Each suspension arm of our tracked robot ends in a pair of road wheels, and this axle joins them to the arm. It doesn't turn; the wheels do, on their own bearings.

Measure from the middle between the wheels; both sides are alike. An arm plate, 5 mm thick with a 17 mm hole, has its inner face at 16.5. Next comes a loose ring, 6.5 long, and then a bearing with a 17 mm bore, from 28 to 40. A washer with an M6 countersunk screw must clamp all of these from each end. The track's lugs pass 21 mm below the axis.

Worst load: 1,600 N up on one wheel alone, at the middle of its bearing. Mud and water. We need 1,800 a year.

The stack on each side is clamped from the end, so the axle needs one shoulder for it to press against. A middle collar, 22 mm in diameter and 33 long, keeps the arm plates apart and gives each a 2 mm wide seat. It stays 10 mm above the lugs.

The journals are 16.99 mm, a sliding fit in plates and bearings. They end 39.2 mm from the middle, 0.8 short of the bearing's face, so the washer presses on the bearing and not on the axle. Each end has an M6 thread, 14 mm deep.

With 1,600 N on one wheel, 15 mm outside the plate's middle, bending is 24 N·m. A 17 mm journal then sees 24,000 / 482 = 50 MPa, far below what C45 bears. The part is round throughout, so it is turned from bar in two set-ups, then zinc plated against the wet.

The part in FreeCAD (millimetres):

```python
"""Wheel axle."""

import math
import FreeCAD as App
import Part
from FreeCAD import Vector

WHEEL_BEARING = (17, 40, 12, 24.4)  # 6203: bore, outside, width, inner ring
WHEEL_BEARING_AT = 28
END_THREAD = 14
COLLAR_D = 22
JOURNAL_D = 16.99
END_SHORT = 0.8  # pins and axles end short of what their screws clamp
AXLE_END = WHEEL_BEARING_AT + WHEEL_BEARING[2] - END_SHORT
ARM_GAP = 16.5


def turned(profile):
    """A half section (r, z) revolved about z."""
    points = [Vector(r, 0, z) for r, z in profile]
    face = Part.Face(Part.makePolygon(points + points[:1]))
    return face.revolve(Vector(0, 0, 0), Vector(0, 0, 1), 360)


def stepped(steps, lead=0.5):
    """The outline (r, z) of a shaft from steps (diameter, from, to), with a lead-in at each outer corner that has room for one."""
    sizes, line = [0, *[d for d, _, _ in steps], 0], []
    for (d, start, end), before, after in zip(steps, sizes, sizes[2:]):
        line += [(d / 2 - lead, start), (d / 2, start + lead)] if before < d - lead else [(d / 2, start)]
        line += [(d / 2, end - lead), (d / 2 - lead, end)] if after < d - lead else [(d / 2, end)]
    return line


def blind(d, depth, z, way, pitch):
    """The outline (r, z) of a tapped hole in the face z, from its mouth to the drill's point; way: the side that the metal is on."""
    core, drilled = (d - pitch) / 2, depth + 3 * pitch
    return [(d / 2, z), (d / 2, z + way * depth), (core, z + way * depth), (core, z + way * drilled), (0, z + way * (drilled + core * math.tan(math.radians(20))))]


def shouldered(middle, half, ends, end):
    return [(ends, -end, -half), (middle, -half, half), (ends, half, end)]


WHEEL_AXLE_STEPS = shouldered(COLLAR_D, ARM_GAP, JOURNAL_D, AXLE_END)
steps = WHEEL_AXLE_STEPS

result = turned(blind(6, END_THREAD, steps[0][1], 1, 1)[::-1] + stepped(steps) + blind(6, END_THREAD, steps[-1][2], -1, 1))
Part.show(result)
```
